This part joins the wheel, tray and hands of a one-wheeled barrow and lets it stand. Measure back from the axle and up from the ground. The axle is 187 mm up and carries a tyre 374 mm across and 94 mm wide; its two brackets need seats 30 mm above the axle, about 103 mm either side of the middle. The tray rests on two cross bearers, 310 and 678 mm back, with their tops 294 mm up. Two M8 screws hold the tray's stays, 97 mm either side and 52 mm ahead of the axle. A load of 1300 N sits 373 mm back, and the hands lift about 1,180 mm back, on push-on grips that need 113 mm of straight. Keep it within 600 mm wide and 1,250 mm behind the axle. It must also stop the barrow from rolling away when tipped forward. We make 100,000 a year and are short of welders.

With few welders, one tube is better than a set of joined ones. A 3.89 m length makes the nose, rails, V-shaped legs and handles in nine bends, all of 85 mm radius so that one bending tool serves.

When lifted, the wheel takes 888 N of the load, and each rail bends most over the front bearer: 444 N x 310 mm = 138 N m. A 30 x 1.5 mm tube in S355 sees 151 MPa there, against 355.

The nose passes round the front of the tyre and meets the ground in tipping. The leg bends stand 628 mm back, behind the load. The handles end in about 124 mm of straight, enough for the grips. The only holes are 9 mm ones for the stay screws, drilled in a jig ahead of the axle, where lifting hardly bends the rail.

The part in OpenSCAD (millimetres):

```openscad
// Frame.

$fn = 96;

SIDES = [1, -1];
M8_HOLE = 9;
TYRE_R = 187;
AXLE = [0, 0, TYRE_R];
TUBE_D = 30;
BEND_R = 85;
TUBE_WALL = 1.5;
RAIL_SLOPE = 6.3;
RAIL_SPREAD = 7.5;
RAIL_RISE = 45;
// along the rails: centre of the nose bend, corner of the legs
NOSE_AT = -128;
KNEE_AT = 456;
LEG_CORNER = [168, 698, -244.1];  // where the leg's two straights would meet; the bend stands on the floor
UPRIGHT_TOP = [182, 721, 272];
HANDLE_TOP = [242, 1091, 532];
HANDLE_END = [269, 1233, 548];
RAIL_NORMAL = [0, -sin(RAIL_SLOPE), cos(RAIL_SLOPE)];
STAY_T = 2.5;
STAY_FOOT_AT = -46;

// Half the distance between the rails' centres.
function rail_x(along) =
    BEND_R / cos(RAIL_SPREAD) + (along - NOSE_AT) * tan(RAIL_SPREAD);

// Point in the plane of the rails' centre lines.
function rail_point(x, along) =
    AXLE + RAIL_NORMAL * RAIL_RISE
    + [x, along * cos(RAIL_SLOPE), along * sin(RAIL_SLOPE)];

// Corners of the tube's centre line, from one handle round the nose to the other.
function frame_corners() =
    let (
        nose = rail_point(0, NOSE_AT - BEND_R / sin(RAIL_SPREAD)),
        knee = rail_point(rail_x(KNEE_AT), KNEE_AT),
        side = [knee, LEG_CORNER, UPRIGHT_TOP, HANDLE_TOP, HANDLE_END]
    )
    concat(
        [for (i = [len(side) - 1 : -1 : 0]) side[i]],
        [nose],
        [for (p = side) [-p[0], p[1], p[2]]]
    );

STAY_X = rail_x(STAY_FOOT_AT);
RAIL_SEATS = [for (s = SIDES) [s * STAY_X, STAY_FOOT_AT]];

function unit(v) = v / norm(v);

// Vector v turned by angle a about the unit vector n.
function turn(v, n, a) =
    v * cos(a) + cross(n, v) * sin(a) + n * (n * v) * (1 - cos(a));

// Sections [centre, direction, x axis] from corner i to the end of the path;
// x is the section's x axis on the straight before that corner.
function sections(path, r, i, x) =
    let (u = unit(path[i] - path[i - 1]))
    i == len(path) - 1 ? [[path[i], u, x]] :
    let (
        v = unit(path[i + 1] - path[i]),
        n = unit(cross(u, v)),
        angle = acos(u * v),
        centre = path[i] - u * r * tan(angle / 2) + cross(n, u) * r,
        steps = ceil($fn * angle / 360)
    )
    concat(
        [for (k = [0 : steps])
            let (a = angle * k / steps, w = turn(u, n, a))
            [centre - cross(n, w) * r, w, turn(x, n, a)]],
        sections(path, r, i + 1, turn(x, n, angle))
    );

function ring(section, r) =
    let (y = cross(section[1], section[2]))
    [for (i = [0 : $fn - 1])
        let (a = 360 * i / $fn)
        section[0] + r * (cos(a) * section[2] + sin(a) * y)];

// Round tube along a path of straights, bent to radius bend_r at its corners.
module bent_tube(path, d, wall, bend_r) {
    start = unit(path[1] - path[0]);
    x = unit(cross(start, [1, 0, 0]));
    along = concat([[path[0], start, x]], sections(path, bend_r, 1, x));

    // out along the outer skin, back along the bore
    rings = concat(
        [for (s = along) ring(s, d / 2)],
        [for (i = [len(along) - 1 : -1 : 0]) ring(along[i], d / 2 - wall)]
    );
    count = len(rings);

    polyhedron(
        points = [for (r = rings) for (p = r) p],
        faces = [
            for (j = [0 : count - 1])
                for (i = [0 : $fn - 1])
                    let (
                        row = j * $fn,
                        next_row = ((j + 1) % count) * $fn,
                        next = (i + 1) % $fn
                    )
                    for (face = [
                        [row + i, next_row + i, next_row + next],
                        [row + i, next_row + next, row + next]
                    ])
                        face
        ],
        convexity = 10
    );
}

module holes() {
    translate(AXLE)
        rotate([RAIL_SLOPE, 0, 0])
            translate([0, 0, RAIL_RISE + TUBE_D / 2 + STAY_T - 2 * TUBE_D])
                for (seat = RAIL_SEATS)
                    translate(seat)
                        cylinder(d = M8_HOLE, h = 2 * TUBE_D);
}

module frame() {
    difference() {
        bent_tube(frame_corners(), TUBE_D, TUBE_WALL, BEND_R);
        holes();
    }
}

frame();
```
